This is the layer between an exoskeleton's aluminium foot plate and the clinic floor. Datum: the foot's middle line, level with the ankle; y forward, v outward, in mm.

The plate is 130 wide from y = -92 to 104, with 57 radii at the heel and 20 at the toe. A tab runs out to v = 111 between y = -38 and 80, with 4 radii. The whole underside needs grip. Three M5 button heads, 9.5 across and 2.75 high, stand below the plate at (-31, 81), (72, 81) and (-24, 101). They must never touch the floor and must come out without stripping your part. A fourth screw ends flush at (60, 101), and its end must stay open for cleaning.

A patient's whole weight, 1,000 N, may stand on one foot. Floors are smooth and sometimes wet. Added height lifts the patient. 200 a year, fitting left and right.

Grip on a smooth floor calls for rubber, and an even thickness calls for sheet. At 200 a year it is cut from stock with no mould, then bonded to the plate.

The screw heads set the thickness. They stand 2.75 mm proud, so 3 mm sheet would have only 0.25 mm to spare. That is too little: such sheet is commonly sold to ±0.3 mm, and a thin one leaves the heads 0.05 mm below the rubber before any wear. The tread is therefore cut from 4 mm sheet, which gives 1.25 mm to spare, or 0.85 mm if the sheet is 0.4 mm thin. Against plain 3 mm sheet that lifts the foot by 1 mm and, with the grooves cut, adds about 26 g at the end of the leg. It must still be replaced as soon as the heads come near the floor or the grooves are almost worn away.

The outline follows the plate, tab included, so no bare metal edge lands first. Four 10 mm holes leave 0.25 mm round the 9.5 mm heads, and the screws come out with the tread in place. The fourth hole keeps the flush screw end open. The sheet is plain on both sides, so the same blank turned over fits the other foot. But a plain face can't let water out, so on a wet floor it can slide under the patient. Sixteen grooves therefore cross the floor side, 2 mm wide and 1.5 mm deep with 10 mm of rubber between them, and run out to both edges. They are cut once the blank is chosen for left or right: the model is the right foot's tread, and FLOOR = -1 makes it the left's.

The model, in build123d:

```python
"""Tread. x runs through the sheet from the middle of its thickness, y is forward, and z is v, outward."""

from build123d import *

ANKLE_Y = (-38, 80)
ANKLE_U = (-1.1, 13, 40)
BLOCK_SCREWS = [(-31, 6), (72, 6), (-24, 26), (60, 26)]
SOLE = (130, 5)
SOLE_Y = (-92, 104)
SOLE_U = -75
TREAD_T = 4  # the screw heads take up 2.75 of it
GROOVE, GROOVES_Y = (2, 1.5), range(-82, 104, 12)  # width, depth; their middles, so that one runs through each screw hole
FLOOR = 1  # the face that is grooved: 1 for the right foot, -1 for the left
HANG = (Align.CENTER, Align.CENTER, Align.MAX)
EAST = (1, 0, 0)
CUT = Mode.SUBTRACT


def seats(points, way):
    """Places on a face whose z points out of the work: holes are sunk there and screws sit there."""
    return [Plane(p, z_dir=way).location for p in points]


def holes(places, d, depth):
    with Locations(*places):
        Cylinder(d / 2, depth, align=HANG, mode=CUT)


def outline(points, radius=0):
    """A face through corners (x, y) or (x, y, radius)."""
    if sum(a[0] * b[1] - b[0] * a[1] for a, b in zip(points, points[1:] + points[:1])) < 0:
        points = points[::-1]
    face = Face(Wire.make_polygon([p[:2] for p in points]))
    for p in points:
        if r := p[2] if len(p) > 2 else radius:
            face = face.fillet_2d(r, [face.vertices().sort_by_distance((*p[:2], 0))[0]])
    return face


def oblong(xs, ys, radius=0):
    return outline([(xs[0], ys[0]), (xs[1], ys[0]), (xs[1], ys[1]), (xs[0], ys[1])], radius)


def slab(face, z0, z1, plane=Plane.XY, mode=Mode.ADD):
    """Extrudes a sketch on that plane from z0 to z1."""
    extrude(plane.offset(z0) * face, amount=z1 - z0, dir=plane.z_dir, mode=mode)


ALONG_X = Plane.YZ


def sole_outline(inset=0, tab=True):
    """In (forward, outward), about the middle of the foot."""
    half, rear, front, out = SOLE[0] / 2 - inset, SOLE_Y[0] + inset, SOLE_Y[1] - inset, ANKLE_U[2] - 4 - SOLE_U
    heel = half - 8
    foot = outline([(rear, -half, heel), (front, -half, 20), (front, half, 20), (rear, half, heel)])
    return foot + oblong(ANKLE_Y, (0, out), 4) if tab else foot


with BuildPart() as tread:
    slab(sole_outline(), -TREAD_T / 2, TREAD_T / 2, ALONG_X)
    holes(seats([(TREAD_T / 2, y, u - SOLE_U) for y, u in BLOCK_SCREWS], EAST), 10, TREAD_T)
    for y in GROOVES_Y:  # they let water out to both edges
        slab(oblong((y - GROOVE[0] / 2, y + GROOVE[0] / 2), (-SOLE[0], SOLE[0])), FLOOR * (TREAD_T / 2 - GROOVE[1]), FLOOR * TREAD_T / 2, ALONG_X, CUT)

result = tread.part
```
